A mouse treads on this pedal to fire a snap trap: it turns on a 2 mm axle between walls at y ±3.8, and, measured from the axle's centre with x forward and z up, a 3 mm thick catch lever reaches in from the rear and rests its beak at x 1.2, z 10.4 with 1.3 N and 1 mm of bite, until 0.2 N at x 22 draws the support forward from under it. The lever's arm rises to z 10 as far forward as x -12 and its nose, ahead of that, to z 18; the nose drops onto the axle on firing, after which a 5 mm sleeved bar, with a 5.6 mm bulge over its middle 7 mm, lands 46 mm ahead and clamps with up to 7 N. The pedal must rise again by its own weight, clear a 12.4 mm bait cup at x 22.5, spring coils up to z 6.4, the springs' legs, which run back outside y ±6.15 to feet on the deck at x -16, and the deck itself at z -4.1, and fit between x -34.5 and 49 and y ±18.1; 500,000 a year, for damp places.

The beak's load must hardly turn the pedal, so its support, a round lip of 0.5 mm radius, stands almost straight above the axle. With the beak's face sloping 5 degrees, the load passes 0.3 mm from the pivot. What a tread mainly overcomes is friction: 0.2 × 1.3 N × 10.4 mm / 22 mm = 0.12 N.

To lift the plate I make the rear a box with walls about 4 mm thick round the lever's slot, as a counterweight. It is one ABS moulding. The slot is open below, so the mould cores it without a slide, and only the axle's 2.2 mm hole needs one. Two webs of 1.8 mm straddle the nose and run on the axle.

The plate is 1.5 mm thick, to keep the front light, and 35.2 mm wide. Its 17.2 mm opening leaves at least 1.9 mm round the cup when raised. A notch in the front edge takes the bar's bulge, so the bar lands on both sides of it.

The part in CadQuery (millimetres):

```python
"""Pedal."""

from math import hypot, radians, tan
import cadquery as cq

DRAFT = 1
PLAY = 0.2  # in moulded bearings
LEAN = 0.2  # draft of a short wall's end, in mm
EDGE_R = 0.5
SIDES = -1, 1
BASE_H = 6.5
AXLE_D = 2
AXLE_Z = 10.6
PLATE_Z, PLATE_T, PLATE_W, PLATE_R = 7.7, 1.5, 35.2, 1
PLATE_TOP = PLATE_Z + PLATE_T
NECK_W, SHOULDER_X, PLATE_FRONT, NOTCH_R = 11.4, 19, 47.3, 6.8
BAIT_X, BAIT_D = 22, 17.2
HOLE_D, HOLE_RING_R, HOLE_COUNT, HOLE_STEP, CORNER_HOLE_X = 3, 12.6, 7, 45, 37
RIDGE_X, RIDGE_W, RIDGE_H = 39.6, 1.5, 1.7
BOX_REAR, BOX_FRONT, BOX_TOP, BOX_W = -33.4, -12, 14.7, 12.2
PANEL_RIM, PANEL_DEPTH = 1.3, 0.2
HEEL_Z = BASE_H - AXLE_Z
SKIRT = [(-22, HEEL_Z), (-19, -1.8), (BOX_FRONT - LEAN, -0.8)]  # the box's lower edge clears the springs' feet
NECK_SLOT_W, TUNNEL_TOP = 3.8, 11.2  # the box is solid round the lever's tunnel, so that it outweighs the plate
WEB_T, WEB = 1.8, [(-13, 2), (-2, -2.8), (3, -2.8), (11, -1.3)]
SEAR_X, SEAR_Z, SEAR_R, SEAR_RELIEF = 1.2, 9.9, 0.5, 1  # the centre of its round crest, under the beak


def drafted_bar(y, width, root, tip, front=PLATE_FRONT):
    """A bar along x, centred on y, this wide at its root's height and drafted on both sides towards its tip."""
    half = width / 2
    tip_half = half - abs(tip - root) * tan(radians(DRAFT))
    return (
        cq.Workplane("YZ", origin=(BOX_REAR, 0, 0))
        .polyline([(y - half, root), (y + half, root), (y + tip_half, tip), (y - tip_half, tip)])
        .close()
        .extrude(front - BOX_REAR)
    )


def lever_tunnel():
    """The slot through the neck for the lever's nose, which runs on through the box."""
    width = NECK_SLOT_W + 2 * (PLATE_Z - HEEL_Z) * tan(radians(DRAFT))
    return drafted_bar(0, width, HEEL_Z, TUNNEL_TOP, SEAR_X + SEAR_R)


# Webs beside the slot carry the pedal on the axle; their toes meet the deck when the fallen plate is pressed
web = (
    cq.Workplane("XZ")
    .polyline([(WEB[0][0], PLATE_Z), *WEB, (WEB[-1][0] + PLATE_T, PLATE_Z)])
    .close()
    .extrude(BOX_W / 2, both=True)
    .edges("|Y")
    .filter(lambda e: e.Center().z < 0)
    .fillet(PLATE_R)
    .intersect(drafted_bar((NECK_SLOT_W + WEB_T) / 2, WEB_T, PLATE_Z, HEEL_Z))
)

# Box, the counterweight; its heel stands on the deck when the pedal is up
pedal = (
    cq.Workplane("XZ")
    .polyline([
        (BOX_REAR, HEEL_Z), *SKIRT, (BOX_FRONT, PLATE_Z), (BOX_FRONT, PLATE_TOP),
        (BOX_FRONT - LEAN, BOX_TOP), (BOX_REAR + 2 * LEAN, BOX_TOP),
    ])
    .close()
    .extrude(BOX_W / 2, both=True)
    .intersect(drafted_bar(0, BOX_W, HEEL_Z, BOX_TOP))
    .edges(">Z")
    .fillet(EDGE_R)
)
# A shallow panel is sunk in its top
panel = (
    cq.Workplane("XY", origin=((BOX_REAR + BOX_FRONT + LEAN) / 2, 0, BOX_TOP))
    .rect(BOX_FRONT - BOX_REAR - 2 * PANEL_RIM, BOX_W - 2 * PANEL_RIM)
    .extrude(-PANEL_DEPTH)
    .edges("|Z")
    .fillet(EDGE_R)
)
axle = cq.Workplane("XZ").circle((AXLE_D + PLAY) / 2).extrude(BOX_W / 2, both=True)
pedal = pedal.cut(panel).union(web).union(web.mirror("XZ")).cut(axle)

# Plate
plate = (
    cq.Workplane("XY", origin=(0, 0, PLATE_Z))
    .polyline([
        (BOX_FRONT, -NECK_W / 2), (SHOULDER_X, -PLATE_W / 2), (PLATE_FRONT, -PLATE_W / 2),
        (PLATE_FRONT, PLATE_W / 2), (SHOULDER_X, PLATE_W / 2), (BOX_FRONT, NECK_W / 2),
    ])
    .close()
    .extrude(PLATE_T)
    .edges("|Z")
    .edges("not <X")
    .fillet(PLATE_R)
    .pushPoints([(PLATE_FRONT, 0)])
    .circle(NOTCH_R)
    .cutBlind(PLATE_T)
    .pushPoints([(CORNER_HOLE_X, side * HOLE_RING_R) for side in SIDES])
    .circle(HOLE_D / 2)
    .cutBlind(PLATE_T)
    .center(BAIT_X, 0)
    .circle(BAIT_D / 2)
    .cutBlind(PLATE_T)
    .polarArray(HOLE_RING_R, HOLE_STEP, HOLE_STEP, HOLE_COUNT, fill=False)
    .circle(HOLE_D / 2)
    .cutBlind(PLATE_T)
)

# Cross ridge
ridge_shoulder = PLATE_TOP + RIDGE_H - RIDGE_W / 2
ridge = (
    cq.Workplane("XZ")
    .moveTo(RIDGE_X - RIDGE_W / 2, PLATE_TOP)
    .lineTo(RIDGE_X - RIDGE_W / 2, ridge_shoulder)
    .threePointArc((RIDGE_X, PLATE_TOP + RIDGE_H), (RIDGE_X + RIDGE_W / 2, ridge_shoulder))
    .lineTo(RIDGE_X + RIDGE_W / 2, PLATE_TOP)
    .close()
    .extrude(PLATE_W / 2, both=True)
)
pedal = pedal.union(plate).union(ridge).cut(lever_tunnel())

# Sear: a round lip that leans over the slot's end; the beak's slope aims its load at the axle
sear_h = SEAR_Z - PLATE_Z
sear_l = hypot(SEAR_RELIEF, sear_h)
sear_foot = SEAR_R * sear_l / sear_h  # half its length along the plate
dx, dz = SEAR_R * sear_h / sear_l, SEAR_R * SEAR_RELIEF / sear_l
sear = (
    cq.Workplane("XZ")
    .moveTo(SEAR_X + SEAR_RELIEF - sear_foot, PLATE_Z)
    .lineTo(SEAR_X - dx, SEAR_Z - dz)
    .threePointArc((SEAR_X - dz, SEAR_Z + dx), (SEAR_X + dx, SEAR_Z + dz))
    .lineTo(SEAR_X + SEAR_RELIEF + sear_foot, PLATE_Z)
    .close()
    .extrude(NECK_SLOT_W / 2, both=True)
)

result = pedal.union(sear)
```
